On each side of a 100 kg drone, this part carries the two legs of the landing gear from the frame. Datum: its middle, y along the aircraft, z up in its own plane, which leans outward 14°.
- Frame clamps: bored 35 mm, 24 mm wide, at y = ±180, z = 0.
- Legs: 35 mm tubes on lines through (±328, 0), spreading 14° downward. They meet this part 122 mm down those lines, with a 1 mm gap. A straight spigot reaches 55 mm up inside each end, with a 5 mm bolt 13 mm above the joint.
- Leads with 4 mm plugs enter from above at y = ±95 and run down the legs.
- Hard landing: 750 N up at each foot, at y = ±345. Braces lower down take the sideways spread.
- Outdoors. 120 a year.

Clamps and legs are both made for 35 mm round, and leads run inside, so one bent tube does the job without a joint at the corners. It is 6061, 35 × 2 mm, bent in the softer T4 temper and then aged to T6, because it would crack if bent hard.

Between the clamps the landing load gives 750 × 165 = 124 N·m. At the 6 mm lead holes, the weakest section, that is about 90 MPa, well below the yield of 6061-T6.

The bend radius is 80 mm. The bend then ends 62.5 mm down the leg, and the spigot's end lies at 67 mm, so the spigot stays in straight tube. At 90 mm radius they would meet. The bolt holes and lead holes are drilled in a jig after ageing.

The part in CadQuery (millimetres):

```python
"""Hoop."""

import math
import cadquery as cq

LEG_D, LEG_WALL, LEG_BEND, SPLAY = 35, 2, 80, 14
GEAR_Y = 328
JOINT_AT = 122
LEG_SLEEVE_FLAT = 46
LEG_SLEEVE_BOLTS = 26
LEG_WAY = 6
CLEAR = {3: 3.4, 4: 4.5, 5: 5.5, 6: 6.6}


def sin(degrees):
    return math.sin(math.radians(degrees))


def cos(degrees):
    return math.cos(math.radians(degrees))


COAX_Y = 95


def down_leg(length):
    return GEAR_Y + length * sin(SPLAY), -length * cos(SPLAY)


# the bends start and end this far from the corners
bend = LEG_BEND * math.tan(math.radians((90 - SPLAY) / 2))
foot_y, foot_z = down_leg(JOINT_AT - 0.5)
bend_y, bend_z = down_leg(bend)

path = (
    cq.Workplane("YZ")
    .moveTo(-foot_y, foot_z)
    .lineTo(-bend_y, bend_z)
    .tangentArcPoint((-GEAR_Y + bend, 0), relative=False)
    .lineTo(GEAR_Y - bend, 0)
    .tangentArcPoint((bend_y, bend_z), relative=False)
    .lineTo(foot_y, foot_z)
    .wire()
)

tube = (
    cq.Workplane(cq.Plane((0, -foot_y, foot_z), (1, 0, 0), (0, sin(SPLAY), cos(SPLAY))))
    .circle(LEG_D / 2)
    .circle(LEG_D / 2 - LEG_WALL)
    .sweep(path)
)

# sleeve bolts, across each leg
bolt_y, bolt_z = down_leg(JOINT_AT - LEG_SLEEVE_BOLTS / 2)
for s in (-1, 1):
    bolt = (
        cq.Workplane(cq.Plane((0, s * bolt_y, bolt_z), (1, 0, 0), (0, cos(SPLAY), s * sin(SPLAY))))
        .circle(CLEAR[5] / 2)
        .extrude(LEG_SLEEVE_FLAT / 2, both=True)
    )
    tube = tube.cut(bolt)

# cable ways, through the upper wall only
ways = (
    cq.Workplane(cq.Plane((0, 0, 0), (0, 1, 0), (sin(SPLAY), 0, cos(SPLAY))))
    .workplane(offset=LEG_D / 2 + 1)
    .pushPoints([(-COAX_Y, 0), (COAX_Y, 0)])
    .circle(LEG_WAY / 2)
    .extrude(-5)
)

result = tube.cut(ways)
```
